The dinosaur in our building kit has small hand claws, and while the kit is a robot they are parked in clips on its back. This is the right-hand claw, 200,000 a year. Its clip is a C with a 3.2 mm bore and a mouth 3.08 mm wide, and it reaches from 1.1 to 3.0 mm to the right of the toy's middle plane. The other claw comes up to 0.1 mm from that plane on its own side. A flat wall of the body lies 2.9 mm from the bore's axis, opposite the mouth. A child snaps the claw in by hand and can swing it, and it should stay where it is put.

The claw is one ABS moulding: a cross pin with a hooked finger on its outer end. The pin is 3.24 mm across, 0.04 more than the clip's bore, so friction holds the claw where it is set.

A flange of 4.4 mm, between 0.1 and 1.0 mm from the middle plane, sits inside the clip. The finger starts at 3.1 mm, outside it. Together they leave 2.1 mm for a clip 1.9 mm thick, so the claw can't slide out sideways and doesn't bind.

The finger is 2.8 mm wide and reaches 15.5 mm from the pin. It tapers from 4.2 mm at the root to about 2.4 at the knuckle, then bends into the hook. With its corners rounded to 0.4 mm the root reaches about 2.8 mm from the axis, so it turns past the wall at 2.9.

The model, in FreeCAD:

```python
"""Right claw."""

import FreeCAD as App
import Part
from FreeCAD import Vector

TIGHT = 0.04
CLIP_SIDE = 3
CLIP_D = 3.2
CLAW_SIDE = [(2.1, 2.1), (-8, 1.2), (-13.5, 4.6), (-15.5, 3.2), (-15.5, 1), (-13.5, 2), (-8.4, -1.2), (2.1, -2.1)]
CLAW_WIDTH = 2.8
CLAW_FLANGE = 1
CLAW_FLANGE_D = 4.4

X_DIR = Vector(1, 0, 0)


def make_left_claw():
    """The pin lies along X, from the toy's middle plane at X = 0 outward."""
    points = [Vector(CLIP_SIDE + 0.1, y, z) for y, z in CLAW_SIDE]
    side = Part.Face(Part.makePolygon(points + points[:1]))
    claw = side.extrude(X_DIR * CLAW_WIDTH)
    corners = [e for e in claw.Edges if e.BoundBox.XLength > CLAW_WIDTH / 2]
    claw = claw.makeFillet(0.4, corners)

    flange = Part.makeCylinder(CLAW_FLANGE_D / 2, CLAW_FLANGE - 0.1, Vector(0.1, 0, 0), X_DIR)
    pin = Part.makeCylinder((CLIP_D + TIGHT) / 2, CLIP_SIDE + 1 - CLAW_FLANGE, Vector(CLAW_FLANGE, 0, 0), X_DIR)
    return claw.multiFuse([flange, pin]).removeSplitter()


claw = make_left_claw().mirror(Vector(0, 0, 0), X_DIR)

result = claw
Part.show(result)
```
